The carriage of a slotted air cylinder is open along its top and at its ends, where a steel dust band runs through. This piece closes it. Heights are from the bore's axis, lengths from the carriage's middle.

- The carriage is 33 mm wide and 111 mm long, with a channel 18 mm wide up to its load face at 31. Nothing may stand above that face.
- Each end face has two M2.5 threads, 12.5 mm either side of centre at height 26.5, for countersunk screws.
- The band is 16 mm wide. Its middle is at 24.5 for 17 mm each way, then falls to 17.9 by 55 mm. It must not rub.
- The barrel's top is at 18 and must not be touched.
- At each end a wiper, 30 mm wide with its top at 21, presses on the barrel. It must float and carry no load. A tab on its inner side, 12 mm wide and up to 22.5, stands behind this piece's end, so that the wiper can't slide out.
- Overall length up to 120 mm.
- Dust and chips; 3,000 a year.

Top strip and both ends are one moulding, so there is no joint between them for dust, and four screws hold everything. Glass-filled nylon keeps the long thin strip stiff.

The strip is 17.7 mm wide and 2 mm thick. Its top and those of the end plates are at 30.8, 0.2 mm below the load face. Flush tops would leave nothing for tolerance: with 0.1 mm on the height of the carriage's threads and 0.1 mm on the moulding, they could stand 0.2 mm above the face, which isn't allowed. At 30.8 they are at worst level with it. The strip's underside is at 28.8. Two skirts, 1.8 mm thick, hang from it over the band's edges. Their lower edge follows the band's arch 0.8 mm above it, which keeps chips out without rubbing.

The end plates are 3 mm thick, making 117 mm overall. They stand where the band is already flat, so they need no opening for its arch. Their feet end at height 18.9, 0.9 mm clear of the barrel.

Each plate has a seat for the wiper, 30.4 mm wide with its roof at 21.4. The 0.4 mm of play lets the wiper follow the barrel. The piece is moulded face up, and a slide at each end forms the end face and its countersunk holes.

The part in CadQuery (millimetres):

```python
"""Carriage cover. The centre strip, whose skirts stand clear over the outer band's edges, and an end plate at each end."""

import math
import cadquery as cq

BORE = 25
BODY_HALF = 18
BAND_T = 0.2
OUTER_WAVE = (BODY_HALF - BAND_T / 2, 6.6, 17, 38)
SLIDE_DRAFT = 0.6
CARRIAGE_LENGTH = 117
CARRIAGE_W = 33
LOAD_FACE = 31
CARRIAGE_BEVEL = 1.2
END_PLATE_T = 3
YOKE_LENGTH = CARRIAGE_LENGTH - 2 * END_PLATE_T
COVER_SCREW_Y = 12.5
COVER_SCREW_Z = 26.5
COVER_W, COVER_T, SKIRT_T, SKIRT_GAP, COVER_FOOT = 17.7, 2, 1.8, 0.8, 18.9
COVER_TOP = LOAD_FACE - 0.2  # so low that tolerances can't lift it above the load face
COVER_HOLE_D, COVER_SINK_D = 2.9, 5.6
WIPER_W = 30
WIPER_TOP = 21
WIPER_PLAY = 0.1
WIPER_FLOAT = 0.4


def tan(degrees):
    return math.tan(math.radians(degrees))


def wave_sketch(wave, shift, base, left, right):
    """In the XZ plane, from left to right: what lies between the height base and the wave, shifted upward square to itself."""
    rest, rise, crest, run = wave
    angle = 2 * math.atan(rise / run)
    top, foot = rest + rise + shift, rest + shift
    turn_x = crest + run / 2 + shift * math.sin(angle)
    turn_z = rest + rise / 2 + shift * math.cos(angle)
    return (
        cq.Workplane("XZ")
        .moveTo(left, base)
        .lineTo(left, foot)
        .lineTo(-crest - run, foot)
        .tangentArcPoint((-turn_x, turn_z), relative=False)
        .tangentArcPoint((-crest, top), relative=False)
        .lineTo(crest, top)
        .tangentArcPoint((turn_x, turn_z), relative=False)
        .tangentArcPoint((crest + run, foot), relative=False)
        .lineTo(right, foot)
        .lineTo(right, base)
        .close()
    )


def mirrored(half):
    """An outline that is alike on both sides, from its right half."""
    return [*half, *[(-a, b) for a, b in reversed(half)]]


inner, outer, flank, strip = YOKE_LENGTH / 2, CARRIAGE_LENGTH / 2, CARRIAGE_W / 2, COVER_W / 2
shoulder = COVER_TOP - CARRIAGE_BEVEL
lean = (shoulder - COVER_FOOT) * tan(SLIDE_DRAFT)

cover = (
    cq.Workplane("YZ")
    .polyline(mirrored([(strip - SKIRT_T, COVER_TOP - COVER_T), (strip - SKIRT_T + lean, COVER_FOOT), (strip - lean, COVER_FOOT), (strip, shoulder), (strip, COVER_TOP)]))
    .close()
    .extrude(inner + 1, both=True)
    .cut(wave_sketch(OUTER_WAVE, BAND_T / 2 + SKIRT_GAP, 0, -outer, outer).extrude(flank, both=True))
)

# the end plates
draft = (
    cq.Workplane("XZ")
    .polyline([(inner, shoulder), (inner, COVER_FOOT), (inner + lean, COVER_FOOT)])
    .close()
    .extrude(flank, both=True)
)
end_plates = (
    cq.Workplane("YZ", origin=(inner, 0, 0))
    .polyline(mirrored([(flank - lean, COVER_FOOT), (flank, shoulder), (flank - CARRIAGE_BEVEL, COVER_TOP)]))
    .close()
    .extrude(END_PLATE_T)
    .cut(draft)
    .mirror("YZ", union=True)
)

# the wipers float in their seats, and take none of the load
wiper_seats = (
    cq.Workplane("XY", origin=(0, 0, WIPER_TOP + WIPER_FLOAT))
    .pushPoints([(outer, 0), (-outer, 0)])
    .rect(2 * END_PLATE_T + 2 * WIPER_PLAY, WIPER_W + WIPER_FLOAT)
    .extrude(-BORE)
)
cover = cover.union(end_plates).cut(wiper_seats)

for end in (">X", "<X"):
    cover = (
        cover.faces(end)
        .workplane(origin=(0, 0, COVER_SCREW_Z))
        .pushPoints([(COVER_SCREW_Y, 0), (-COVER_SCREW_Y, 0)])
        .cskHole(COVER_HOLE_D, COVER_SINK_D, 90, depth=END_PLATE_T)
    )

result = cover
```
